The frame of an underwater vehicle has a post at each of its four corners. One design should serve all four. Heights are from the post's foot.

1. Two level cross bars, 20 mm square, butt against one side at heights of 10 and 207 mm. Each has an M5 thread in its end.
2. A thruster bracket is held on the face toward the vehicle's middle by M4 screws at 58.8 and 138.8 mm.
3. The bow posts also carry a camera guard on the side away from the cross bars, at 91.8 and 113.8 mm. The stern posts carry a small plate on the outer end face, at 146.8 mm. Both use M4.
4. A jerk on the vehicle's lifting points can pull a thruster bracket sideways, away from the cross bars, with about 190 N. The guard may be knocked.
5. It must resist pool water. Four posts are needed a year.

Three faces need M4 fixings, and they differ between bow and stern. Slotted 20 mm aluminium profile lets one bar serve all four corners, because slot nuts can sit at any height in any groove. Drilled square tube would need a threaded insert at every one of those places.

I saw it to 217 mm. Its ends are then flush with the outer faces of the cross bars, whose centres are 197 mm apart. Two 5.5 mm holes go right through, 10 mm from each end, for M5 screws into the bars.

The post's own ends are left plain and open: nuts for bracket, guard and plate slide in from the top after the lower joint is made. The 6063 profile is anodised after drilling, so the holes are protected too.

CAD program (FreeCAD, mm):

```python
"""Upright. It stands along z, with z = 0 at mid-length, 108.5 mm above the foot; the screws into the cross bars run along x."""

import math
import FreeCAD as App
import Part
from FreeCAD import Vector

CLEAR = {2.5: 2.7, 3: 3.4, 4: 4.5, 5: 5.5, 6: 6.6, 10: 10.2}
PITCH = {2.5: 0.45, 3: 0.5, 4: 0.7, 5: 0.8, 6: 1, 10: 1.5, 12: 1, 22: 1.5}
PROFILE, PROFILE_R, SLOT, LIP, SLOT_ROOM, CORE, WEB = 20, 1, 6.2, 1.6, 11, 7.5, 1.5
UPRIGHT_L = 217
SIDES = (1, -1)


def tap_drill(thread):
    return round(thread - PITCH[thread], 2)


def profile_outline():
    half, room, neck = PROFILE / 2, SLOT_ROOM / 2, WEB / math.sqrt(2)
    slot = [(SLOT / 2, half), (SLOT / 2, half - LIP), (room, half - LIP), (room, room + neck), (CORE / 2 - neck, CORE / 2)]
    side = [(half - PROFILE_R, half), *slot, *[(-x, y) for x, y in slot[::-1]], (PROFILE_R - half, half)]
    return [(x * c - y * s, x * s + y * c) for c, s in ((1, 0), (0, 1), (-1, 0), (0, -1)) for x, y in side]


UPRIGHT_HOLES = [s * (UPRIGHT_L - PROFILE) / 2 for s in SIDES]
length = UPRIGHT_L
cross_holes = UPRIGHT_HOLES

points = [Vector(x, y, -length / 2) for x, y in profile_outline()]
bar = Part.Face(Part.makePolygon(points + points[:1])).extrude(Vector(0, 0, length))
bar = bar.cut(Part.makeCylinder(tap_drill(5) / 2, length, Vector(0, 0, -length / 2)))
for z in cross_holes:
    bar = bar.cut(Part.makeCylinder(CLEAR[5] / 2, PROFILE, Vector(-PROFILE / 2, 0, z), Vector(1, 0, 0)))

result = bar
Part.show(result)
```
